This part closes a CF16 vacuum port (ISO 3669) and carries a 1/4 inch tube fitting on its axis; 2,000 are needed a year. Measured from the sealing face, the standard asks for 33.8 mm outside, 7.5 mm thickness, six M4 bolts on 27 mm, a 21.4 mm recess 1.2 mm deep for a 2 mm copper gasket, a knife edge on 18.3 mm with its tip 0.65 mm down and a 20° outer flank, and leak check grooves at least 1.3 mm deep. The fitting arrives from the back as a 304 stainless stub, 6.45 mm outside and 4.8 mm inside, whose end must stand 2.0 mm behind the sealing face and be joined for good, with a helium leak of at most 1e-9 mbar l/s, no pocket open to the vacuum, 300 °C baking, and 50 N sideways 39.5 mm out from the stub's end.

The standard settles the gasket side, so the real design is the joint with the stub. I turn the disc from 304 bar, which welds readily to the stub.

The stub enters a socket of 6.5 mm, a 0.05 mm slip fit, 5.5 mm deep for guidance. It stops on a lip 0.8 mm thick, between the recess floor at 1.2 mm and the required 2.0 mm. A weld from the vacuum side fuses lip and stub at the 4.8 mm bore, so the gap behind opens to the air and traps nothing. The lip nearly matches the stub's 0.825 mm wall, so both melt together and little heat reaches the knife edge. Sample welds must prove the 50 N.

Holes of 4.4 mm clear the M4 bolts. Two leak check grooves, 2.5 mm wide and 1.3 mm deep, lie midway between holes. They run from the recess into the 0.6 mm edge chamfer. The knife edge is finished last so that nothing nicks it.

The model, in FreeCAD:

```python
"""Flange."""

import math

import FreeCAD as App
import Part
from FreeCAD import Vector


def slope(angle):
    return math.tan(math.radians(angle))


FLANGE_D, FLANGE_T, FLANGE_CHAMFER = 33.8, 7.5, 0.6
BOLTS, BOLT_CIRCLE, BOLT_HOLE, HOLE_CHAMFER = 6, 27, 4.4, 0.2
RIM_GROOVE_R, RIM_GROOVE_DEPTH, RIM_GROOVE_Z = 1.5, 0.2, FLANGE_T / 2
RECESS_D, FLOOR_DEPTH = 21.4, 1.2  # gasket recess
KNIFE_D, KNIFE_DEPTH, OUTER_FLANK, INNER_FLANK = 18.3, 0.65, 20, 30  # knife edge
LEAK_R, LEAK_DEPTH, LEAK_START, LEAK_END = 1.25, 1.3, 11.2, 15.75
LEAK_ANGLE = 180 / BOLTS  # midway between the holes
BORE = 4.8  # through flange and stub
LIP_T = 0.8  # the weld socket's bottom: it stops the stub, and is as thin as the stub's wall
STUB_HOLE, EDGE = 6.5, 0.1  # the weld socket; its broken edge is the joint line round the stub
STUB_STOP = FLOOR_DEPTH + LIP_T
WALL_DEPTH = KNIFE_DEPTH + (RECESS_D - KNIFE_D) / 2 * slope(OUTER_FLANK)
FLOOR_D = KNIFE_D - 2 * (FLOOR_DEPTH - KNIFE_DEPTH) * slope(INNER_FLANK)

X, Z = Vector(1, 0, 0), Vector(0, 0, 1)
ORIGIN = Vector(0, 0, 0)

# leak groove: a round-ended slot, revolved about its own axis
leak_z = LEAK_DEPTH - LEAK_R
bottom = leak_z - LEAK_R
diagonal = LEAK_R * math.sqrt(0.5)
tip_in = Vector(LEAK_START - LEAK_R, 0, leak_z)
tip_out = Vector(LEAK_END + LEAK_R, 0, leak_z)
low_in = Vector(LEAK_START, 0, bottom)
low_out = Vector(LEAK_END, 0, bottom)
outline = Part.Wire([
    Part.Arc(tip_in, Vector(LEAK_START - diagonal, 0, leak_z - diagonal), low_in).toShape(),
    Part.LineSegment(low_in, low_out).toShape(),
    Part.Arc(low_out, Vector(LEAK_END + diagonal, 0, leak_z - diagonal), tip_out).toShape(),
    Part.LineSegment(tip_out, tip_in).toShape(),
])
leak_groove = Part.Face(outline).revolve(Vector(0, 0, leak_z), X, 360)

section = [
    (BORE / 2, FLOOR_DEPTH),
    (FLOOR_D / 2, FLOOR_DEPTH),
    (KNIFE_D / 2, KNIFE_DEPTH),
    (RECESS_D / 2, WALL_DEPTH),
    (RECESS_D / 2, EDGE),
    (RECESS_D / 2 + EDGE, 0),
    (FLANGE_D / 2 - FLANGE_CHAMFER, 0),
    (FLANGE_D / 2, FLANGE_CHAMFER),
    (FLANGE_D / 2, FLANGE_T - FLANGE_CHAMFER),
    (FLANGE_D / 2 - FLANGE_CHAMFER, FLANGE_T),
    (STUB_HOLE / 2 + EDGE, FLANGE_T),
    (STUB_HOLE / 2, FLANGE_T - EDGE),
    (STUB_HOLE / 2, STUB_STOP),
    (BORE / 2, STUB_STOP),
]
points = [Vector(r, 0, z) for r, z in section]
flange = Part.Face(Part.makePolygon(points + points[:1])).revolve(ORIGIN, Z, 360)

flange = flange.cut(Part.makeTorus(FLANGE_D / 2 - RIM_GROOVE_DEPTH + RIM_GROOVE_R, RIM_GROOVE_R,
                                   Vector(0, 0, RIM_GROOVE_Z)))

hole = Part.makeCylinder(BOLT_HOLE / 2, FLANGE_T + 2, Vector(BOLT_CIRCLE / 2, 0, -1))
flange = flange.cut([hole.rotated(ORIGIN, Z, i * 360 / BOLTS) for i in range(BOLTS)])
hole_edges = [e for e in flange.Edges
              if isinstance(e.Curve, Part.Circle) and abs(e.Curve.Radius - BOLT_HOLE / 2) < 1e-6]
flange = flange.makeChamfer(HOLE_CHAMFER, hole_edges)

flange = flange.cut([leak_groove.rotated(ORIGIN, Z, LEAK_ANGLE + turn) for turn in (0, 180)])

result = flange
Part.show(result)
```
